Needed: the small gear that drives the last wheel in a walking toy's gearbox, where the torque is highest.

- It sits on a 2 mm steel shaft with a rolled knurl, up to the face of a 2.4 mm collar (zero for the lengths here). The knurl runs from 0 to 6.9 mm.
- Its mate is a nylon wheel with 36 teeth, module 0.5, 20 degrees, profile shift -0.5, lying from 0.2 to 6.9 mm, with its axis 11.2 mm away. Both shafts have 0.1 mm of play in their bearings, and the load pushes them apart.
- It turns four times for each turn of the wheel, at 103 rpm.
- The housing's wall is at 7.3 mm and must not be touched.
- Stalled, the wheel takes 0.28 N m, so 31 N act on the teeth and 0.07 N m on the shaft's grip.
- Greased for life; 20,000 a year.

Four to one against 36 teeth means nine teeth. At 20 degrees, anything under 17 is undercut unless it is shifted, and nine teeth need (17 - 9) / 17 = 0.47. I take 0.5, which the wheel's -0.5 balances. The shift makes the tips narrow, so I shorten them to keep a land. The gear is then 5.8 mm across the tips and 3.8 mm at the root.

That leaves 0.9 mm of wall round the bore. Acetal is the right plastic here: it is stiff, keeps its size when greased, and wears well against nylon.

The pinion is 6.9 mm long and covers the wheel's full face, with 0.4 mm left to the housing. The same length serves the grip: 0.07 N m at 1 mm radius is 70 N over 43 mm², or 1.6 MPa. The bore is a hair under 2 mm for the knurl. Its chamfer is 2.3 mm across at the mouth, which leaves the 2.4 mm collar a ring only 0.05 mm wide to stop on. That is 0.37 mm², and at acetal's 65 MPa it yields at 24 N. So the press needs its own stop, which leaves the pinion's far end 6.9 mm from the collar's face.

CAD program (FreeCAD, mm):

```python
"""Final pinion. The collar's face, the brief's zero, is at z = 0.9 here."""

import math

import FreeCAD as App
import Part
from FreeCAD import Vector

MODULE, PRESSURE_ANGLE, BACKLASH = 0.5, 20, 0.05
PINION_TEETH = 9
SHIFT = 0.5
FINAL_FACES = (0.9, 7.8)
KNURL_GRIP = 0.015  # the rolled knurls stand 0.1 proud and bite so far; they are drawn smooth
LAYSHAFT_D = 2
LEAD_IN = 0.3


def lead_in(x, y, d, z, into):
    """The chamfer at the mouth of a bore that goes up (1) or down (-1) from z."""
    return Part.makeCone(d / 2 + LEAD_IN, d / 2 - 0.5, LEAD_IN + 0.5, Vector(x, y, z), Vector(0, 0, into))


def teeth(count, shift, z):
    """Involute teeth, the first along +x; a pinion's tips are shortened so that they keep a land."""
    pitch_r, pressure = MODULE * count / 2, math.radians(PRESSURE_ANGLE)
    base_r = pitch_r * math.cos(pressure)
    root_r = pitch_r + MODULE * (shift - 1.2)
    tip_r = pitch_r + MODULE * (shift + (0.8 if shift > 0 else 1))
    thick = MODULE * (math.radians(90) + 2 * shift * math.tan(pressure)) - BACKLASH

    def half_angle(r):
        roll = math.acos(min(base_r / r, 1))
        return math.degrees(thick / 2 / pitch_r + math.tan(pressure) - pressure - math.tan(roll) + roll)

    def at(r, angle):
        a = math.radians(angle)
        return Vector(r * math.cos(a), r * math.sin(a), z)

    start_r = max(base_r, root_r + 0.05)
    flank = [(r, half_angle(r)) for r in (start_r, (start_r + tip_r) / 2, tip_r)]
    foot = half_angle(start_r) + math.degrees(0.03 / root_r)
    pitch = 360 / count

    edges = []
    for k in range(count):
        mid = k * pitch
        rise = [at(r, mid - a) for r, a in flank]
        fall = [at(r, mid + a) for r, a in reversed(flank)]
        root = [at(root_r, mid - foot), at(root_r, mid + foot), at(root_r, mid + pitch - foot)]
        edges += [
            Part.LineSegment(root[0], rise[0]).toShape(),
            Part.Arc(*rise).toShape(),
            Part.LineSegment(rise[-1], fall[0]).toShape(),
            Part.Arc(*fall).toShape(),
            Part.LineSegment(fall[-1], root[1]).toShape(),
            Part.LineSegment(root[1], root[2]).toShape(),
        ]
    return Part.Face(Part.Wire(edges))


def spur(count, shift, z0, z1):
    return teeth(count, shift, z0).extrude(Vector(0, 0, z1 - z0))


def knurl_seat(d, mouth, end):
    """A bore for a knurled shaft, with a lead-in whose mouth is 0.3 wider than the shaft."""
    bore = Part.makeCylinder((d - KNURL_GRIP) / 2, abs(end - mouth), Vector(0, 0, min(mouth, end)))
    return bore.fuse(lead_in(0, 0, d - LEAD_IN, mouth, 1 if end > mouth else -1))


pinion = spur(PINION_TEETH, SHIFT, *FINAL_FACES)
pinion = pinion.cut(knurl_seat(LAYSHAFT_D, *FINAL_FACES)).removeSplitter()

result = pinion
Part.show(result)
```
